- Closes the open ends of the two floor tubes of an exercise bike, so that cut edges can't scratch floors or feet.
- Tube: flat oval with fully round ends, 70 x 30 mm outside, wall 1.5 mm, cut square and painted.
- Inside the tube, the first obstruction is a threaded insert 42 mm from the end.
- Must go in by hand or with a mallet, with nothing else to hold it, and stay in when the bike is dragged or kicked.
- Indoors; sweat and floor cleaner reach it.
- 16,000 a year.

The cap has to hold itself in a tube whose bore is 67 x 27 mm, so it is EPDM rubber, which gives as it goes in and stands up to sweat and cleaner.

Its skirt is 14 mm deep, well short of the insert. It is 0.3 mm a side larger than the bore under the head and tapers toward the tip, which helps it start. Two barbs stand 0.6 mm a side over the bore. Their ramps face inward, so the cap slides in more easily than it comes out.

The skirt is hollow, with a wall of a little over 3 mm that can flex; a solid plug would be much harder to squeeze in. The 2 mm head follows the tube's outline and covers its edge, and its rim is rounded by 0.8 mm.

It is pressed in a shut mould that parts under the head. The barbs are undercuts, but the rubber strips off them, so the mould needs no slides.

The model, in CadQuery:

```python
"""Base cap."""

import cadquery as cq

BASE_W = 70
BASE_H = 30
WALL = 1.5
PLUG_TIGHT, PLUG_BARB = 0.3, 0.6


def drafted(w, h, z0, z1, draft, radius=0):
    """A boss from z0 to z1 that narrows on its way, with a rounded far edge."""
    boss = (
        cq.Workplane("XY", origin=(0, 0, z0))
        .slot2D(w, h)
        .extrude(z1 - z0, taper=draft)
    )
    if radius:
        boss = boss.faces(">Z" if z1 > z0 else "<Z").edges().fillet(radius)
    return boss


bore_w = BASE_W - 2 * WALL
bore_h = BASE_H - 2 * WALL
depth = 14
wall = 2
skirt = 3
edge = 0.8

cap = drafted(BASE_W, BASE_H, 0, wall, 1, edge)
cap = cap.union(
    drafted(bore_w + 2 * PLUG_TIGHT, bore_h + 2 * PLUG_TIGHT, 0, -depth, 0.6)
)
for z in (1.5, depth - 3):
    cap = cap.union(
        drafted(bore_w + 2 * PLUG_BARB, bore_h + 2 * PLUG_BARB, -z, -z - 2.5, 18)
    )
cap = cap.cut(
    drafted(bore_w - 2 * skirt, bore_h - 2 * skirt, -depth, max(wall - 2.5, 0), 0.6)
)

result = cap
```
